A cable chain brings leads and hoses to a head that travels up and down in front of a tower. This part rises from the head and holds the chain's moving end. Datum: the swing axis and the top of the head's base.
- It is fixed to the back of a cross bar, 44 mm behind the axis and 24 mm deep below the datum. The bar has M3 threads at x = 0, heights -5 and -17.
- Two screw heads, 7.6 mm across and 2.2 high, stand on that face at x = ±16, height -9.5.
- The tower's front passes 48.5 mm behind the axis.
- The chain's foot needs four M4 threads at x = ±18, heights 89 and 108, and is screwed on from the front. Its face lies 33 mm behind the axis; a separate spacer, 11 mm thick, fills the room from there to 44 mm.
- The chain pulls with up to 10 N to the front or rear, at a height of 124.
- Indoors, with splashes. 600 a year.

Only 4.5 mm lies between the bar and the tower, so the part has to be flat. A laser-cut steel plate 3 mm thick leaves 1.5 mm of running clearance.

Its thickness also hides the two screw heads: they lie in 9 mm holes, 0.8 mm below the surface. Its own two M3 screws are countersunk for the same reason.

Above the bar the plate is a cantilever. With 10 N at 124 mm and a width of 46, bending is 1.24 N·m / 69 mm³ = 18 MPa, and the plate's top yields by about 0.4 mm, so it can't touch the tower. At 2 mm thick it would yield over three times as much, and the heads would stand out.

Four M4 threads take the chain's foot. The plate runs from -23 to 152 mm, is painted black and needs no bend.

The model, in FreeCAD:

```python
"""Chain holder."""

import math
import FreeCAD as App
import Part
from FreeCAD import Vector

SWING_Z = 297  # top of the swing base
CLEAR = {3: 3.4, 4: 4.5, 5: 5.5, 6: 6.6, 8: 9}
SINK = {3: 6.8, 4: 9}


def pairs(x, *ys):
    return [(side * x, y) for y in ys for side in (-1, 1)]


BAR_Y = (35, 44)
BAR_HOLES = pairs(16, -9.5)
HOLDER_SCREWS = [(0, -5), (0, -17)]
LINK_PITCH = 32
LINK_ANGLES = [0] * 4 + [27, 55, 80, 100, 125, 153] + [180] * 5  # from upright, rear leg first
CHAIN_PINS = [(361.5, 453)]
for angle in LINK_ANGLES:
    CHAIN_PINS.append((CHAIN_PINS[-1][0] - LINK_PITCH * math.sin(math.radians(angle)), CHAIN_PINS[-1][1] + LINK_PITCH * math.cos(math.radians(angle))))
END_HOLES = pairs(18, 16, 35)
HOLDER_HALF, HOLDER_Z, HOLDER_T, HEAD_ROOM = 23, (-23, 152), 3, 9
Y_AXIS = Vector(0, 1, 0)


def drilled(shape, places, y, d, depth):
    """Holes at places (x, z), from the upright face at y back along -y."""
    return shape.cut([Part.makeCylinder(d / 2, depth, Vector(x, y - depth, z), Y_AXIS) for x, z in places])


def countersunk(shape, places, y, size, depth):
    shape = drilled(shape, places, y, CLEAR[size], depth)
    sink = (SINK[size] - CLEAR[size]) / 2
    return shape.cut([Part.makeCone(CLEAR[size] / 2, SINK[size] / 2, sink, Vector(x, y - sink, z), Y_AXIS) for x, z in places])


def holder_holes():
    return [(x, CHAIN_PINS[-1][1] - along - SWING_Z) for x, along in END_HOLES]


t, back = HOLDER_T, BAR_Y[1] + HOLDER_T
holder = Part.makeBox(2 * HOLDER_HALF, t, HOLDER_Z[1] - HOLDER_Z[0], Vector(-HOLDER_HALF, back - t, HOLDER_Z[0]))
holder = holder.makeFillet(2, [e for e in holder.Edges if abs(e.Length - t) < 1e-6])
holder = drilled(holder, BAR_HOLES, back, HEAD_ROOM, t)  # the heads of the swing base's screws lie in these
holder = countersunk(holder, HOLDER_SCREWS, back, 3, t)
holder = drilled(holder, holder_holes(), back, 4, t)

result = holder
Part.show(result)
```
